Inside a small mount, two blow-moulded bellows meet neck to neck, and this part connects them so that air passes from one to the next. Measured from the mount's middle, the folds begin 8 mm out on each side and the necks reach inward for 5 mm. A neck has a 0.4 mm wall and 12.4 mm bore, narrowing to 11.7 mm over its last 2.2 mm. Ahead of that, 1.2 to 3.2 mm from the folds, a hollow bead 14.6 mm across is blown into it, which catches behind the mount's end wall and keeps the neck from being pulled or blown off. The mount's end walls, from 6.9 to 8 mm out, close round the necks with 13.16 mm holes, and the room between them is 15.4 mm across, but 13.6 mm over its middle 6 mm. The joint must hold air from -0.6 to +1.3 bar without glue, and the bellows are pushed on by hand. Each glove has nine, so 180,000 are needed a year.

Two identical spigots with a collar between them do the job, so the piece fits either way round. The collar is 6 mm long and up to 13.4 mm across, which just fits the 13.6 mm room and stops each neck at its full 5 mm.

Each spigot carries a ring of 12.74 mm, 1 mm from the collar, under the neck's narrow end. Stretching the 11.7 mm bore over it by 9% makes the seal. An 11.5 mm nose enters the neck before any stretching starts. Under the mount's end wall the spigot is about 12.4 mm, so the wall presses the neck onto something stiff.

The bore is 10.2 to 10.4 mm, which leaves walls of about 1 mm behind the spigots' noses and hardly throttles the air. The piece is injection-moulded in ABS and parted round the collar's middle. No flash then lies on a sealing ring, and the low rings strip from the mould.

The model, in CadQuery:

```python
"""Joiner. It joins two bellows inside a mount."""

import cadquery as cq

MOUNT_L = 16
ROOT_D = 13.2
SKIN = 0.4
BORE_D = ROOT_D - 2 * SKIN
NECK_L = 5
SEAL_D = 12.5  # past the bead a neck is blown narrower, to this outside diameter, and seals by its stretch over the spigot
SPIGOT_D, SPIGOT_L, SPIGOT_BORE, COLLAR_D = BORE_D + 0.04, NECK_L + 0.5, 10.4, 13.3  # a spigot reaches through the mount's end wall
NOSE_D = SEAL_D - 2 * SKIN - 0.2  # its tip enters the unstretched neck
BARB = 0.15


def turned(*profile):
    """A round piece about X, from points (x, diameter) or (x, diameter, radius of that corner)."""
    piece = (
        cq.Workplane("XY")
        .polyline([(x, d / 2) for x, d, *_ in profile])
        .close()
        .revolve(360, (0, 0, 0), (1, 0, 0))
    )
    for x, d, radius in (point for point in profile if len(point) > 2):
        piece = (
            piece.edges("%CIRCLE")
            .filter(lambda e: abs(e.Center().x - x) < 1e-3 and abs(e.radius() - d / 2) < 1e-3)
            .fillet(radius)
        )
    return piece


def spigot(x):
    """The profile of a spigot for a bellows' neck, from its tip over a sealing ring, which stretches the neck's end, back to its shoulder at x."""
    ring = x + 1
    return [
        (x + SPIGOT_L, NOSE_D),
        (x + NECK_L, SPIGOT_D - 0.02),
        (ring + 0.8, SPIGOT_D + 0.04),
        (ring, SPIGOT_D + 2 * BARB),
        (ring - 0.4, SPIGOT_D + 0.04),
        (x, SPIGOT_D + 0.06, 0.2),
    ]


SHOULDER = MOUNT_L / 2 - NECK_L

half = [(0, SPIGOT_BORE - 0.2), (SHOULDER + SPIGOT_L, SPIGOT_BORE), *spigot(SHOULDER), (SHOULDER, COLLAR_D), (0, COLLAR_D + 0.1)]

result = turned(*half, *[(-x, *rest) for x, *rest in half[-2:0:-1]])
```
